Two wheels, 60,000 a year, each pull a plastic link track round a toy racer at about 1 m/s from a shaft that turns at 356 rpm, with up to 0.166 N·m at stall. The track has a 12 mm pitch, hinge knuckles 4.5 mm across and 7.7 mm wide in all, and guide plates 8.4 mm apart inside that reach 1.2 mm below the hinge line; the shaft is a cross, 4.8 mm over 1.84 mm arms. Taking the track's mid-plane as datum, bushes bear on the wheel's hub from 4.1 mm on either side, and fixed beams stand at 8.1 mm on either side; carpet dust gets in. Inside the track, a fixed crossbar stands 28.1 mm from the shaft's axis. The wheel must also take the pins of its building kit, which has an 8 mm grid: they are 4.8 mm thick, with 5.9 mm collars that sink 0.75 mm into each piece, and 5.3 mm snap lips.

Speed sets the tooth count: 14 × 12 mm × 356 / 60 = 1.0 m/s. The hinges then lie on a radius of 6 / sin(180°/14) = 26.96 mm, and stall pull is 0.166 / 0.02696 = 6.2 N.

The knuckles sit in round notches of 5 mm, which leave 0.5 mm for dust and play, and flared flanks let them leave. The toothed band is 7.8 mm wide, so the guide plates pass with 0.3 mm on each side. Beside it a drum 15.6 mm wide stiffens the rim.

ABS is enough at this load. I mould the wheel in two plates, parted in the middle of the band, with draft both ways. A 2.4 mm web and 1.6 mm rim save plastic, and the hub is 7.8 mm thick, to hold the shaft. Thick lumps remain: the solid teeth gather about 6 mm of plastic where they meet rim and web, and the hub nearly 5 mm between its holes. They set the cooling time, and the teeth will sink or hold voids, as the thinner web freezes first. The stall pull bends a tooth, which is 7 mm thick along the track, with only 6.2 N × 2.7 mm / (7.8 × 7² / 6 mm³) = 0.3 MPa, so that costs looks rather than strength. Six pin holes surround the shaft.

The part in FreeCAD (millimetres):

```python
"""Sprocket."""

import math
import FreeCAD as App
import Part
from FreeCAD import Vector

GRID = 8
BEAM_T = 7.8
HOLE_D, RECESS_D, RECESS_H = 4.9, 6.2, 0.8
CROSS = (4.76, 1.8)
GRIP = 2.9  # the length of the cross hole, each way from the parting face, that has no draft
DRAFT = 1
SLOPE = math.tan(math.radians(DRAFT))
SPROCKET_TEETH = 14
SPROCKET_D = 55.6
WHEEL_W, WHEEL_WALL, WHEEL_WEB, NOTCH_D, HUB_D = 15.6, 1.6, 2.4, 5, 23.4
LINK_PITCH = 12

ORIGIN, Z_AXIS = Vector(0, 0, 0), Vector(0, 0, 1)


def step(start, angle, length):
    """The point that lies a length away from start, at that angle."""
    return start[0] + length * math.cos(math.radians(angle)), start[1] + length * math.sin(math.radians(angle))


def seat_radius(teeth, pitch=LINK_PITCH):
    """Where the hinges of the track lie on a wheel."""
    return pitch / 2 / math.sin(math.pi / teeth)


def cross(size, z):
    """The section of a cross axle, or of its hole, at height z."""
    radius, arm = size[0] / 2, size[1] / 2
    reach = math.sqrt(radius**2 - arm**2)
    edges = []
    for angle in (0, 90, 180, 270):
        turn = App.Rotation(Z_AXIS, angle)
        points = [(reach, -arm), (radius, 0), (reach, arm), (arm, arm), (arm, reach)]
        start, tip, end, corner, following = [turn.multVec(Vector(x, y, z)) for x, y in points]
        edges += [
            Part.Arc(start, tip, end).toShape(),
            Part.LineSegment(end, corner).toShape(),
            Part.LineSegment(corner, following).toShape(),
        ]
    return Part.Wire(edges)


def cross_mouth(length):
    """The part of a cross hole that widens by its draft, from z = 0 down."""
    sections = [cross([size + 2 * depth * SLOPE for size in CROSS], -depth) for depth in (0, length)]
    return Part.makeLoft(sections, True, True)


def cross_hole():
    """The cross hole along z through the hub, formed by both halves of the mould."""
    bar = Part.Face(cross(CROSS, -GRIP)).extrude(Vector(0, 0, 2 * GRIP))
    mouth = cross_mouth(GRID).translated(Vector(0, 0, -GRIP))
    return bar.multiFuse([mouth, mouth.rotated(ORIGIN, Vector(0, 1, 0), 180)])


def turned_part(profile):
    """A round solid about z from a profile of (radius, z). A third number is the radius with which that corner is rounded."""
    corners = [Vector(corner[0], 0, corner[1]) for corner in profile]
    bends = []
    for i, corner in enumerate(corners):
        if len(profile[i]) < 3:
            bends.append([corner])
            continue
        blend = profile[i][2]
        back = (corners[i - 1] - corner).normalize()
        ahead = (corners[(i + 1) % len(corners)] - corner).normalize()
        angle = back.getAngle(ahead) / 2
        reach = blend / math.tan(angle)
        middle = corner + (back + ahead).normalize() * (blend / math.sin(angle) - blend)
        bends.append([corner + back * reach, middle, corner + ahead * reach])
    edges = []
    for bend, following in zip(bends, bends[1:] + bends[:1]):
        if len(bend) == 3:
            edges.append(Part.Arc(*bend).toShape())
        edges.append(Part.LineSegment(bend[-1], following[0]).toShape())
    return Part.Face(Part.Wire(edges)).revolve(ORIGIN, Z_AXIS, 360)


def pin_hole(thick):
    """A pin hole along z, with the recess for a collar or lip in both faces."""
    bore, recess = HOLE_D / 2, RECESS_D / 2
    half = [(0, thick / 2 + 1), (recess + 0.06, thick / 2 + 1), (recess, thick / 2 - RECESS_H), (bore, thick / 2 - RECESS_H)]
    return turned_part([(r, -z) for r, z in half] + half[::-1])


def notch_section(z):
    """The outline of a notch at height z, about its hinge, with the rim towards +x."""
    radius = NOTCH_D / 2 + z * SLOPE
    # flared flanks, tangent to the notch, that pass through (2, -3.5) and (2, 3.5) at z = 0
    spread = math.hypot(2, 3.5)
    angle = math.degrees(math.atan2(3.5, 2) + math.acos(NOTCH_D / 2 / spread))
    length = math.sqrt(spread**2 - (NOTCH_D / 2) ** 2)
    x, y = step((0, 0), angle, radius)
    end_x, end_y = step((x, y), angle - 90, length)
    low, high = Vector(x, -y, z), Vector(x, y, z)
    low_end, high_end = Vector(end_x, -end_y, z), Vector(end_x, end_y, z)
    return Part.Wire([
        Part.Arc(low, Vector(-radius, 0, z), high).toShape(),
        Part.LineSegment(high, high_end).toShape(),
        Part.LineSegment(high_end, low_end).toShape(),
        Part.LineSegment(low_end, low).toShape(),
    ])


teeth = SPROCKET_TEETH
diameter = SPROCKET_D

rim = seat_radius(teeth) - NOTCH_D / 2 - 0.2
inner, half, lean = rim - WHEEL_WALL, WHEEL_W / 2, WHEEL_W / 2 * SLOPE
web = [(inner - lean, WHEEL_WEB / 2, 1.5), (HUB_D / 2 + 0.6, WHEEL_WEB / 2, 1), (HUB_D / 2, BEAM_T / 2, 0.5)]

band = Part.makeCone(diameter / 2, diameter / 2 - BEAM_T / 2 * SLOPE, BEAM_T / 2)
notch = Part.makeLoft([notch_section(-1), notch_section(BEAM_T / 2 + 1)], True, True)
notch = notch.translated(Vector(seat_radius(teeth), 0, 0))
band = band.cut([notch.rotated(ORIGIN, Z_AXIS, i * 360 / teeth) for i in range(teeth)])
band = band.cut(Part.makeCylinder(inner + 0.3, GRID, Vector(0, 0, -GRID / 2)))

wheel = band.fuse(turned_part([(0, 0), (rim, 0), (rim - lean, half, 0.7), (inner, half, 0.6), *web, (0, BEAM_T / 2)]))
wheel = wheel.fuse(wheel.mirror(ORIGIN, Z_AXIS)).removeSplitter()

pin = pin_hole(BEAM_T).translated(Vector(GRID, 0, 0))
wheel = wheel.cut([pin.rotated(ORIGIN, Z_AXIS, i * 60) for i in range(6)])
wheel = wheel.cut(cross_hole())

result = wheel.removeSplitter()
Part.show(result)
```
